A tool magazine's carriage moves 200 mm to the left, and its sector door must open by that motion alone. You design the fixed piece that the door's roller meets.

Datum: the door's pivot with the carriage parked; x right, y back. The roller is 19 mm across and 6 mm wide, on a 128 mm lever that stands at 86 degrees from x when shut. The door must turn 56 degrees clockwise and stay open to the end of the stroke.

The frame's flat underside offers M6 threads at x = -16, -61 and -106, y = 150, and ends at y = 160. The roller runs level with the first 5 mm below it. The door's plate passes 13.7 mm below the frame.

The roller presses with about 35 N and is struck at 250 mm/s. Chips, some grease, 300 a year.

Two straight edges are enough. The right edge, at x = -1, holds the roller back while the pivot leaves, so the door turns. At 56 degrees the roller's centre is at y = 128 x sin 30° = 64, so the front edge lies at 64 + 9.5 = 73.5 and keeps the door open from there. A 10 mm radius joins the two.

At full stroke the roller stands at x = 111 - 200 = -89. The plate is 120 mm long, so the edge continues past that and the third screw has metal round it.

It is C45, 5 mm thick: with 6 mm screw heads it takes 11 of the 13.7 mm. A laser cuts the blank with stock on the two working edges, which are then milled. Hardening to 44 HRC resists the roller; blackening and grease hold off rust.

The part in build123d (millimetres):

```python
"""Door cam. Its right edge holds the roller back while the carriage leaves; its front edge keeps the door open. The blank has stock on both; stock = 0 draws the finished cam.

Origin on its underside, where the lines of these two edges cross: x = -1, y = 73.5 from the door's pivot. The face at z = 5 meets the frame."""

import math
from build123d import *

DOOR_SWING = 56
LEVER_R = 128
LEVER_ANGLE = 86
ROLLER = (6, 19, 6, 10.2)  # sealed 626: bore, outside, width, inner ring
CAM_T, CAM_L, CAM_NOSE_R = 5, 120, 10
CAM_SCREW_STEPS, CAM_SCREW_Y = (15, 60, 105), 150  # steps from its striking edge; y from the door's pivot
FRAME_BACK = 160
CLEAR = {3: 3.4, 4: 4.5, 5: 5.5, 6: 6.6, 8: 9}
CUT = Mode.SUBTRACT


def polar(r, angle):
    return r * math.cos(math.radians(angle)), r * math.sin(math.radians(angle))


def patch(us, vs, r=0, mode=Mode.ADD):
    """A rectangle between its edges, with round corners if r is given."""
    with Locations((sum(us) / 2, sum(vs) / 2)):
        if r:
            RectangleRounded(us[1] - us[0], vs[1] - vs[0], r, mode=mode)
        else:
            Rectangle(us[1] - us[0], vs[1] - vs[0], mode=mode)


def corners_at(sketch, *points):
    return [v for v in sketch.vertices() if any(math.dist((v.X, v.Y), p) < 0.01 for p in points)]


CAM_Y = polar(LEVER_R, LEVER_ANGLE - DOOR_SWING)[1] + ROLLER[1] / 2
stock = 0

with BuildPart() as cam:
    with BuildSketch() as outline:
        patch((-CAM_L, stock), (-stock, FRAME_BACK - CAM_Y))
        fillet(corners_at(outline, (stock, -stock), (-CAM_L, FRAME_BACK - CAM_Y)), CAM_NOSE_R)
        with Locations([(-step, CAM_SCREW_Y - CAM_Y) for step in CAM_SCREW_STEPS]):
            Circle(CLEAR[6] / 2, mode=CUT)
    extrude(amount=CAM_T)

result = cam.part
```
